On each side of a robotic mower's nose, one contact takes 1.1 A at 21 V from a charging station's tongue, several times a day, in rain and grass dust. Take the centre of its M4 screw, on the flat seat it is fixed to, as the datum: a 2.4 mm peg stands 7.5 mm outboard, an O-ring 9 mm across lies in the seat round the screw, and the tongue's flat side runs forward 7.5 mm inboard, touching 18 mm ahead of the seat. The tongue may sit 0.5 mm off centre, and the channel round the contact is 13.4 mm high. Yearly need: 60,000.

The part must be conductor and spring at once, so it is stamped from 0.4 mm phosphor bronze strip, 12 mm wide, and nickel-plated against the wet.

It is an L. The foot lies on the seat and covers the O-ring; its second hole, 2.6 mm, drops over the peg, so the screw cannot twist it. The blade points forward with its inner face 8.2 mm inboard, so a centred tongue presses it 0.7 mm aside, and one that is 0.5 off presses it 0.2 or 1.2.

With 18 mm of free blade, 1.2 mm gives at most 3 × 110,000 × 0.4 × 1.2 / (2 × 18²) = 244 MPa, well inside what spring-hard bronze returns from. The force at 0.7 mm is at most 2.5 N. The last 7 mm flare outboard by 35°, so the tongue slides in and does not butt against an edge. The bend has an inner radius of 1.5 mm, nearly four times the thickness.

CAD program (CadQuery, mm):

```python
"""Charging contact."""

import math
import cadquery as cq

sealed_hole_d = 4.3
peg_hole_d = 2.6
contact_holes = [(0, sealed_hole_d), (7.5, peg_hole_d)]
contact_tail = 10.5
contact_t, contact_w, contact_r, contact_foot, contact_reach, contact_tip, contact_flare = 0.4, 12, 1.5, 8, 18, 7, 35


def polar(r, angle, y=0):
    return r * math.cos(math.radians(angle)), y + r * math.sin(math.radians(angle))


def contact_outline():
    """The strip with sharp bends, seen from above: its foot lies on the seat, its blade points forward and flares at the tip."""
    half = contact_t / 2
    knee = (-contact_foot, -half - contact_reach)
    flare = polar(contact_tip, contact_flare - 90)
    tip = (knee[0] + flare[0], knee[1] + flare[1])
    across = polar(half, contact_flare)
    miter = half * math.tan(math.radians(contact_flare / 2))
    return [
        (contact_tail, 0),
        (-contact_foot - half, 0),
        (knee[0] - half, knee[1] - miter),
        (tip[0] - across[0], tip[1] - across[1]),
        (tip[0] + across[0], tip[1] + across[1]),
        (knee[0] + half, knee[1] + miter),
        (-contact_foot + half, -contact_t),
        (contact_tail, -contact_t),
    ]


inside_bends = cq.selectors.BoxSelector(
    (-contact_foot, -contact_reach - contact_t, -1),
    (-contact_foot + contact_t, 0, 1),
)

contact = (
    cq.Workplane("XY", origin=(0, 0, -contact_w / 2))
    .polyline(contact_outline())
    .close()
    .extrude(contact_w)
    # inside of both bends, then outside
    .edges("|Z")
    .edges(inside_bends)
    .fillet(contact_r)
    .edges("|Z")
    .edges("<X")
    .fillet(contact_r + contact_t)
)

for x, d in contact_holes:
    contact = contact.cut(cq.Workplane("XZ").center(x, 0).circle(d / 2).extrude(1, both=True))

result = contact
```
